Six M4 studs carry a motor's winding ends, and this piece holds and insulates them. Put zero at the middle of its underside.

The studs stand in two rows of three, 20 mm apart both ways. They are hexagon-head screws, 7 across flats and 2.8 high, put in from below, and the fitter tightens nuts on them from above with nobody holding the head. Flat links 9 mm wide join neighbouring studs along or across the rows. They lie 4 mm above the piece.

It rests on two earthed metal posts 8.4 mm across at 10 mm either side of the centre, between the rows, and M4 pan-head screws on two washers go into them.

The supply is 380 V. I want 8 mm of air between live and earthed metal, and 3 is the least allowed. Expect 100 °C. Annual quantity 30,000.

Heat, voltage and clamped nuts call for a plastic that doesn't creep, so the board is compression-moulded phenolic, 58 × 36 × 12 mm, with 1.5 degrees of draft.

Hexagon pockets 7.5 mm across in the underside hold the stud heads, so the studs can't turn when the nuts are tightened. They leave a 6 mm web under the clamping force, and the heads end 3.2 mm above the underside.

The fixing screws are earthed and pass close to the links. Each sits in a well 9 mm deep, which puts its head just over 8 mm below them.

A stud's head is about 7 mm from the nearest post in a straight line, but that line runs through solid phenolic. The way through air goes 3.2 mm down the pocket and 5.8 mm along the underside, which makes 9 mm. That is more than the 8 you want, so I keep the board thin.

The model, in OpenSCAD:

```openscad
// Terminal board. The studs' heads sit in hexagon pockets underneath, the fixing screws in wells on top.

$fn = 96;

DRAFT = 1.5;
STUD_PITCH = 20;
BOARD_L = 58;
BOARD_W = 36;
BOARD_H = 12;
BOARD_WEB = 6;
SCREW_WELL = 9;  // keeps 8 of air between the fixing screws and the links
STUDS = [for (y = [-1, 1], x = [-1, 0, 1]) [x * STUD_PITCH, y * STUD_PITCH / 2]];
BOARD_SCREWS = [[-STUD_PITCH / 2, 0], [STUD_PITCH / 2, 0]];
HEX_HEAD = 7;  // across flats

eps = 0.01;

module foot() {
    r = 4;
    hull()
        for (x = [-1, 1], y = [-1, 1])
            translate([x * (BOARD_L / 2 - r), y * (BOARD_W / 2 - r), 0])
                cylinder(h = BOARD_H, r1 = r, r2 = r - BOARD_H * tan(DRAFT));
}

module well() {
    translate([0, 0, BOARD_H - SCREW_WELL])
        cylinder(h = SCREW_WELL + eps, r1 = 4.8, r2 = 5);
}

module screw_hole() {
    translate([0, 0, -eps])
        cylinder(h = BOARD_H - SCREW_WELL + 2 * eps, r1 = 2.3, r2 = 2.15);
}

module stud_hole() {
    translate([0, 0, BOARD_H - BOARD_WEB - eps])
        cylinder(h = BOARD_WEB + 2 * eps, r1 = 2.15, r2 = 2.3);
}

module head_pocket() {
    depth = BOARD_H - BOARD_WEB;
    flat = (HEX_HEAD + 0.5) / 2;
    translate([0, 0, -eps])
        cylinder(
            h = depth + eps,
            r1 = flat / cos(30),
            r2 = (flat - depth * tan(1)) / cos(30),
            $fn = 6
        );
}

module board() {
    difference() {
        foot();
        for (p = STUDS)
            translate(p) {
                head_pocket();
                stud_hole();
            }
        for (p = BOARD_SCREWS)
            translate(p) {
                well();
                screw_hole();
            }
    }
}

board();
```
